In a vibrating toy, the cap of a button cell has to be joined to a motor lead of AWG 32, 0.54 mm over its sleeve. The part that does this stands in an ABS slot, 2.55 mm wide, 0.25 mm thick and 3.5 mm deep; taking the middle of the slot's back at its top edge as zero, with x toward the cell, the cap is a 9 mm disc centred at x 7.65, y -2.55, facing up at z 1.9, and some cells are 0.4 mm shorter. The roof is at z 4.2, with a rib down to z 3.05 over x 0.45 to 1.45, y -1.7 to -0.4; the lead arrives on the +y side, and the current is 27 mA with shaking at 130 Hz. Make 300,000 a year.

Cells vary by 0.4 mm in height, so I want a soft spring with long travel. A leaf 8 mm long rises from the plate, turns over the cell and droops 5 degrees on to the cap, with its tip turned up. Free, it points 14 degrees lower, which gives 2.2 mm of preload and an estimated 0.9 N. A cell 0.4 mm short still gets about 0.9 × 1.8 / 2.2 = 0.74 N.

Bending at the post is 0.9 N × 9 mm over 1.3 × 0.2² / 6, about 930 MPa. That calls for spring steel, here 0.2 mm thick, stamped and nickel plated, with bend radii of four thicknesses.

The plate has barbs that bite into the slot, and a wider flag that stops on its top edge and takes the press tool. Beside the leaf, on the lead's side, an upright tab has a 0.6 mm eye at z 3.1. The solder stays off the spring there, and the tab ends at 3.75 mm, under the roof.

The model, in build123d:

```python
"""Negative contact."""

import math
from build123d import *

SWITCH_H = 3.5
CELL_H = 5.4
DEPTH = SWITCH_H  # from the slot's top edge (z = 0) down to the inside of floor and lid
PLUS_T, MINUS_T, BEND_RATIO, CORNER_R = 0.12, 0.2, 4, 0.15  # a bend's inside radius is BEND_RATIO thicknesses
PLATE_W, PLATE_H, PLATE_LEAD_IN = 2.5, 2.5, 0.25
BARB_W, BARB_Z, BARB_L, BARB_BACK = 3, -1.2, 0.9, 0.15  # each barb bites 0.2 into the slot's side
FLAG_W, FLAG_H, LEAF_W, TAB_W = 3.4, 1, 1.3, 1.3
TAB_Y = (FLAG_W - TAB_W) / 2  # from a contact's middle
MINUS_LEAF, MINUS_DROOP, MINUS_TIP, MINUS_FLARE = 8, 5, 0.9, 25
MINUS_EYE_D, MINUS_EYE_Z = 0.6, 3.1  # takes the blue lead
CELL_TOP = CELL_H - DEPTH
PLUS_R, MINUS_R = ((BEND_RATIO + 0.5) * t for t in (PLUS_T, MINUS_T))  # of the bends' middle line


def sin(angle):
    return math.sin(math.radians(angle))


def cos(angle):
    return math.cos(math.radians(angle))


MINUS_POST = CELL_TOP - FLAG_H + MINUS_T / 2 + MINUS_LEAF * sin(MINUS_DROOP) + MINUS_R * (1 - 2 * cos(MINUS_DROOP))
MINUS_RUN = ((MINUS_POST, 90 + MINUS_DROOP), (MINUS_LEAF, -MINUS_FLARE), (MINUS_TIP, 0))
MINUS_TAB = ((MINUS_EYE_Z - FLAG_H + TAB_W / 2, 0),)


def finger(run, strip, z, wide, eye_d=0):
    """A leaf or tab that leaves the flag's top, or the plate's foot if z is below zero. A tab has an eye at its end."""
    way = math.copysign(1, z)
    with BuildPart() as part:
        with BuildLine(Plane.XZ) as path:
            at, heading = Vector(strip / 2, 0, z), 90 * way
            for length, bend in run:
                at = PolarLine(at, length, heading) @ 1
                if bend:
                    at = JernArc(at, (cos(heading), sin(heading)), (BEND_RATIO + 0.5) * strip, -way * bend) @ 1
                    heading -= way * bend
        with BuildSketch(Plane.XY.offset(z)), Locations((strip / 2, 0)):
            Rectangle(strip, wide)
        sweep(path=path.wire())
        fillet(part.faces().sort_by_distance(at)[0].edges().sort_by(SortBy.LENGTH)[:2], CORNER_R)
        if eye_d:
            along = Vector(cos(heading), 0, sin(heading))
            with BuildSketch(Plane(at - along * wide / 2, z_dir=along.cross(Vector(0, 1, 0)))):
                Circle(eye_d / 2)
            extrude(amount=strip, both=True, mode=Mode.SUBTRACT)
    return part.part


def plate_edge():
    """One edge of a contact's plate and flag, from the foot: lead-in, barb, stop, press face."""
    y = PLATE_W / 2
    return [(y - PLATE_LEAD_IN, -PLATE_H), (y, PLATE_LEAD_IN - PLATE_H), (y, BARB_Z - BARB_L), (BARB_W / 2, BARB_Z), (y, BARB_Z + BARB_BACK), (y, 0), (FLAG_W / 2, 0), (FLAG_W / 2, FLAG_H)]


strip = MINUS_T
leaf_y = -TAB_Y
leaf = finger(MINUS_RUN, MINUS_T, FLAG_H, LEAF_W)
tab_y = TAB_Y
tab = finger(MINUS_TAB, MINUS_T, FLAG_H, TAB_W, MINUS_EYE_D)

with BuildPart() as part:
    with BuildSketch(Plane.YZ):
        Polygon(*plate_edge(), *[(-y, z) for y, z in reversed(plate_edge())], align=None)
    extrude(amount=strip)
    for y, limb in ((leaf_y, leaf), (tab_y, tab)):
        with Locations((0, y)):
            add(limb)
    roots = part.edges().filter_by(Axis.X).filter_by_position(Axis.X, 0, strip).filter_by_position(Axis.Y, -TAB_Y, TAB_Y)
    fillet([edge for edge in roots if abs(edge.center().Z - FLAG_H) < 0.01], CORNER_R)

result = part.part
```
